This upper housing surrounds the warm chamber (65 °C) of a benchtop laboratory machine with mains wiring inside; 1,500 are needed a year. Heights are from its lower edge, centred: it overlaps a lower housing 285 mm square by 6 mm, is held on four 18 mm necks, 3 mm long, rising from 22 mm hexagon shoulders at (±124, ±84, 89), and squeezes a 3 mm foam strip by a third round a 281 mm square deck at height 107 to 112. Its rim surrounds a 278 × 270 mm lid lying at 115 to 130, whose 122 mm front grip and 196 mm rear tongue pass through it, and deck spills must run out there. Through the rear wall pass a 24 mm hexagon at height 81 and 8 mm spacers at x ±103.5, heights 85 and 101; the open lid presses there with 350 N each at x ±66, height 101, backed from inside.

Mains wiring and a warm chamber call for flame-retardant ABS, and the walls, tabs and openings come out of one injection mould.

Four 3 mm tabs match the length of the necks, so the shell is captive while the metal carries the load. Their holes are 18.6 mm. Each tab widens from 30 to 52 mm at the wall, with 1.5 mm fillets, because knocks on the housing bend it there.

The inside drafts 0.6° away from the tabs both upward and downward, so both halves of the tool release. The wall is therefore 3 mm at the tabs and 2.2 mm at the rim. Beside the deck it leaves a gap of about 2 mm, which squeezes the foam by a third.

Rim notches 132 and 199 mm wide clear grip and tongue. Their floors lie at height 112, level with the foam's top, so spills run out. A slide forms the rear holes: 29 mm for the hexagon, 9 mm for the spacers.

CAD program (CadQuery, mm):

```python
"""Shell."""

from math import radians, tan
import cadquery as cq

WALL, DRAFT = 3, 0.6
LEAN = tan(radians(DRAFT))
FOOT_H = 10
SHELL_W, SHELL_R, SHELL_H, SHELL_Z = 290, 18, 128, 162  # width at the rim
FRONT_NOTCH, REAR_NOTCH, NOTCH_H = 132, 199, 16
PLATE_T = 2
PILLAR_X = 124
PILLAR_Y = 84
PILLAR_L = 118
NECK_HOLE = 18.6
PILLARS = [(i * PILLAR_X, j * PILLAR_Y) for i in (1, -1) for j in (1, -1)]
BULKHEAD_Z = FOOT_H + PLATE_T + PILLAR_L  # underside of the base's bulkhead
TAB_Z, TAB_W, TAB_ROOT, TAB_FILLET = BULKHEAD_Z + WALL + PILLAR_L, 30, 52, WALL / 2  # underside of the shell's four tabs
DECK_Z = 277
PORT_Z = -34
PORT_SPOT = 29
LID_T = 15
PIVOT_Z = LID_T / 2
SLEEVE_D = 8
HINGE_X = 103.5
HINGE_HOLES = (-21.5, -37.5)
HINGE_SCREWS = [(i * HINGE_X, PIVOT_Z + z) for i in (1, -1) for z in HINGE_HOLES]


def drafted(w, l, r, z0, z1, draft):
    """A block with round corners that is w x l at z0 and narrows toward z1."""
    sections = []
    for z, less in ((z0, 0), (z1, abs(z1 - z0) * tan(radians(draft)))):
        section = cq.Sketch().rect(w - 2 * less, l - 2 * less).vertices().fillet(r - less).reset()
        sections.append(section.moved(cq.Location((0, 0, z))))
    return cq.Workplane("XY").placeSketch(*sections).loft(ruled=True)


SHELL_FOOT = SHELL_W + 2 * SHELL_H * LEAN  # width at the bottom
SHELL_WAIST = SHELL_FOOT - 2 * WALL - 2 * (TAB_Z - SHELL_Z) * LEAN  # inside, at the tabs


def shell_room():
    """The inside of the shell, below its tabs."""
    return drafted(SHELL_FOOT - 2 * WALL, SHELL_FOOT - 2 * WALL, SHELL_R + 1 - WALL, 0, TAB_Z - SHELL_Z, DRAFT)


def shell_mouth():
    """The inside of the shell, from its tabs to its rim."""
    return drafted(SHELL_WAIST, SHELL_WAIST, SHELL_R + 1 - WALL - (TAB_Z - SHELL_Z) * LEAN, TAB_Z - SHELL_Z, SHELL_H, -DRAFT)


tab, waist, reach = TAB_Z - SHELL_Z, SHELL_WAIST, SHELL_WAIST / 2 + 1 - PILLAR_X
shell = (
    drafted(SHELL_FOOT, SHELL_FOOT, SHELL_R + 1, 0, SHELL_H, DRAFT)
    .cut(shell_room())
    .cut(shell_mouth())
    .edges(">Z")
    .fillet(0.8)
)

for x, y in PILLARS:
    side = 1 if x > 0 else -1
    shell = shell.union(
        cq.Workplane("XY", origin=(x, y, tab))
        .moveTo(0, TAB_W / 2)
        .threePointArc((-side * TAB_W / 2, 0), (0, -TAB_W / 2))
        .lineTo(side * reach, -TAB_ROOT / 2)
        .lineTo(side * reach, TAB_ROOT / 2)
        .close()
        .moveTo(0, 0)
        .circle(NECK_HOLE / 2)
        .extrude(WALL)
    )

# where the tabs meet the wall
shell = (
    shell.edges()
    .filter(
        lambda e: abs(abs(e.Center().x) - waist / 2) < 0.1
        and abs(abs(e.Center().y) - PILLAR_Y) < TAB_ROOT / 2
    )
    .fillet(TAB_FILLET)
)

for width, way in ((FRONT_NOTCH, 1), (REAR_NOTCH, -1)):
    top = (width + 1) / 2
    bottom = top - (NOTCH_H + 0.2) / tan(radians(88))
    notch = (
        cq.Workplane("XZ", origin=(0, -way * (waist / 2 - 1), 0))
        .polyline([
            (-bottom, SHELL_H - NOTCH_H),
            (bottom, SHELL_H - NOTCH_H),
            (top, SHELL_H + 0.2),
            (width / 2 + 10, SHELL_H + 0.2),
            (width / 2 + 10, SHELL_H + 5.2),
            (-width / 2 - 10, SHELL_H + 5.2),
            (-width / 2 - 10, SHELL_H + 0.2),
            (-top, SHELL_H + 0.2),
        ])
        .close()
        .extrude(way * 2 * WALL)
        .edges("|Y")
        .edges(cq.selectors.BoxSelector((-width / 2 - 1, -SHELL_W, SHELL_H), (width / 2 + 1, SHELL_W, SHELL_H + 1)))
        .fillet(3)
    )
    shell = shell.cut(notch)

# holes for the port and the hinge spacers
rear = cq.Workplane("XZ", origin=(0, waist / 2 - 1, 0))
port = rear.pushPoints([(0, DECK_Z + PORT_Z - SHELL_Z)]).circle(PORT_SPOT / 2).extrude(-2 * WALL)
shell = shell.cut(port)
spacers = (
    cq.Workplane("XZ", origin=(0, waist / 2 - 1, 0))
    .pushPoints([(x, DECK_Z + z - SHELL_Z) for x, z in HINGE_SCREWS])
    .circle(SLEEVE_D / 2 + 0.5)
    .extrude(-2 * WALL)
)
shell = shell.cut(spacers)

result = shell
```
